An arm prosthesis has a socket in two plastic layers, and the inner one must lift out for washing. Design the nut that takes an M4 screw from outside and holds the layers together; at some places the screw also holds a cable fitting that pulls sideways with up to 300 N. A 6.2 mm hole passes both layers, which measure 4.7 mm from the skin side to the outer surface. On the skin side a 15 mm round boss can be recessed for the nut. The stump rests against it, so nothing may stand proud, and sweat reaches it. The technician must be able to hold it while the screw is tightened. 2000 are needed a year.

The stump lies on this nut, so it gets a wide, thin head: 12 mm across and 1 mm thick, sunk flush with the skin side. A 6 mm barrel fills the hole through both layers, so that the plastic bears on its flank and not on the screw's thread. A cable fitting lies beyond the barrel's end, and the screw carries its pull across: 300 N on the thread's 8.8 mm² is 34 MPa, which is little for a steel screw.

The barrel is 3.5 mm long. With the head that makes 4.5 mm, so it ends 0.2 mm below the outer surface. The screw then clamps the plastic and doesn't run up against the nut.

A hexagon or a slot would leave edges against the skin. Two 1.5 mm holes, 8.6 mm apart, take a pin spanner instead. The head's outer edge is chamfered 0.4 mm.

It is turned and tapped from 316L stainless bar, which stands sweat and gives off very little nickel, though it cuts more slowly than 303. The sulphur that makes 303 cut freely also lets sweat pit it and draw out nickel, which can bring on a rash where the head lies on the skin. A stainless screw seizes more readily in 316L, so it goes in with medium thread locker, which also lubricates the thread. The M4 thread runs right through, so the thin head adds to its length.

The model, in CadQuery:

```python
"""Flat nut, of 316L stainless, since its head lies on the skin."""

import cadquery as cq

NUT_HEAD, NUT_BARREL_D, NUT_SEAT, NUT_SPANNER = (12, 1), 6, 3.7, 8.6  # flat nuts, sunk flush with the inner socket's skin side
FLAT_NUT_LENGTH = NUT_SEAT - 0.2

length = FLAT_NUT_LENGTH

(head, thick), barrel = NUT_HEAD, NUT_BARREL_D
nut = (
    cq.Workplane("XZ")
    .polyline([(2, -thick), (head / 2 - 0.4, -thick), (head / 2, 0.4 - thick), (head / 2, 0), (barrel / 2, 0), (barrel / 2, length - 0.3),
               (barrel / 2 - 0.3, length), (2, length)])
    .close()
    .revolve(360, (0, 0, 0), (0, 1, 0))
)
spanner_holes = cq.Workplane("XY").rarray(NUT_SPANNER, 1, 2, 1).circle(0.75).extrude(thick, both=True)
nut = nut.cut(spanner_holes)  # for a pin spanner

result = nut
```
